Please design the female thread for a pool cleaner's hand nut, as a separate ring bonded into an ASA collar. Take the collar's end face as zero, up positive.

The collar's socket is 59.7 mm in bore at the face, 59.4 mm at its floor 14.8 mm down; the collar is 63 mm outside. Once the ring is bonded, parts of 53.4 mm must still pass down through it. The nut has a 56.2 mm male trapezoidal thread, 53.6 mm at its root, 4 mm pitch, 15° flanks, 2.5 turns, with two 8.4 mm gaps a turn. Its ridge starts 13 mm below zero. The nut's 60.4 mm rim must stop at +3.5 mm. Just below that rim it carries two opposite sprung teeth, 90° pointed, reaching a radius of 29 mm between +0.3 and +2.3 mm; they need something to click into, in steps of about 10°.

The nut pulls upward with up to 100 N. Everything sits in chlorinated water. 30,000 a year, and the thread should not need an unscrewing core.

To avoid an unscrewing core, the thread is a single ridge of 340°. Two straight cores can meet on a winding face through it, with a ramp across the gap between its ends. The ridge stands in to 54 mm and overlaps the nut's thread by 1.1 mm, about 160 mm² of flank without the gaps, so 100 N presses with 0.6 MPa.

I mould it in ASA, like the collar, so one glue suits both sides. The sleeve is 17.5 mm long: 14 mm in the socket, where the wall behind the thread is only about 1.3 mm and the collar backs it, and a 62 mm rim that lands on the collar's face. The rim's top at +3.5 mm is the nut's stop.

Thirty-six V notches inside the rim, one every 10°, take the nut's teeth. They reach a radius of 29.15 mm, so the teeth relax fully in them.

The model, in CadQuery:

```python
"""Thread sleeve. Bonded in the collar; the hand nut screws into it and seats on its rim.

Z = 0 is the sleeve's lower end, 14 mm below the collar's end face. The AT_ values are places along the pipe; that face is at AT_RIM.
"""

import math
import cadquery as cq

AT_RIM = 218
AT_SEAT = 185
DRAFT = math.tan(math.radians(0.6))  # long cores and faces along the pull
LOCATOR_HEIGHT = 12
WASHER_THICK = 3
FLANGE_THICK = 3
END_FLOAT = 0.6
AT_NUT_RIM = 221.5
THREAD_R, THREAD_DEPTH, THREAD_PITCH, THREAD_FLANK, THREAD_PLAY = 28.3, 1.3, 4, 15, 0.2
THREAD_START = 1.4
SLEEVE_TURN = (550, 890)
SLEEVE_R, SLEEVE_RIM_R, AT_SLEEVE = 29.7, 31, 204
PAWL_LIFT = 0.7
NOTCHES = 36
AT_WASHER = AT_SEAT + LOCATOR_HEIGHT
AT_OUTER = AT_WASHER + WASHER_THICK
AT_NUT = AT_OUTER + FLANGE_THICK + END_FLOAT


def thread_ridge(crest_r, root_r, z, start, end):
    """A right-hand ridge between two angles, at most a turn apart. At angle 0 its middle is at height z."""
    mean = THREAD_R - (THREAD_DEPTH + THREAD_PLAY) / 2
    slope = math.copysign(math.tan(math.radians(THREAD_FLANK)), crest_r - root_r)
    corners = [(r, side * (THREAD_PITCH / 4 - THREAD_PLAY / 2 + (mean - r) * slope)) for r, side in ((crest_r, -1), (root_r, -1), (root_r, 1), (crest_r, 1))]
    path = cq.Wire.makeHelix(THREAD_PITCH, THREAD_PITCH * (end - start) / 360, mean)
    return (
        cq.Workplane("XZ")
        .polyline(corners)
        .close()
        .sweep(path, isFrenet=True)
        .rotate((0, 0, 0), (0, 0, 1), start)
        .translate((0, 0, z + THREAD_PITCH * start / 360))
    )


def sleeve_thread_z():
    """The height of the sleeve's ridge at angle 0: it lies on the upper flank of the tightened nut's."""
    return AT_NUT - AT_SLEEVE + THREAD_START + THREAD_PITCH / 2 - THREAD_PLAY + 0.02


rim, top = AT_RIM - AT_SLEEVE, AT_NUT_RIM - AT_SLEEVE
low, middle = SLEEVE_R - rim * DRAFT, sleeve_thread_z() + THREAD_PITCH * sum(SLEEVE_TURN) / 720
sleeve = (
    cq.Workplane("XZ")
    .polyline([(THREAD_R + middle * DRAFT, 0), (low - 0.3, 0), (low, 0.6), (SLEEVE_R, rim), (SLEEVE_RIM_R, rim), (SLEEVE_RIM_R - 0.1, top),
               (THREAD_R + 0.4, top), (THREAD_R + (top - middle) * DRAFT, top - 0.4), (THREAD_R, middle)])
    .close()
    .revolve(360, (0, 0, 0), (0, 1, 0))
    .faces(">Z")
    .edges(cq.selectors.RadiusNthSelector(-1))
    .fillet(0.6)
)
sleeve = sleeve.union(thread_ridge(THREAD_R - THREAD_DEPTH, THREAD_R + 0.3, sleeve_thread_z(), *SLEEVE_TURN))

# notches for the pawls
widening = (top - rim) * math.tan(math.radians(1)) * math.sqrt(2)
notch = (
    cq.Workplane("XY", origin=(0, 0, rim))
    .polygon(4, 2 * 1.2)
    .workplane(offset=top - rim)
    .polygon(4, 2 * (1.2 + widening))
    .loft()
    .val()
)
notches = (
    cq.Workplane("XY")
    .polarArray(THREAD_R + PAWL_LIFT + 0.15 - 1.2, 0, 360, NOTCHES)
    .eachpoint(lambda loc: notch.moved(loc), useLocalCoordinates=True)
)

result = sleeve.cut(notches)
```
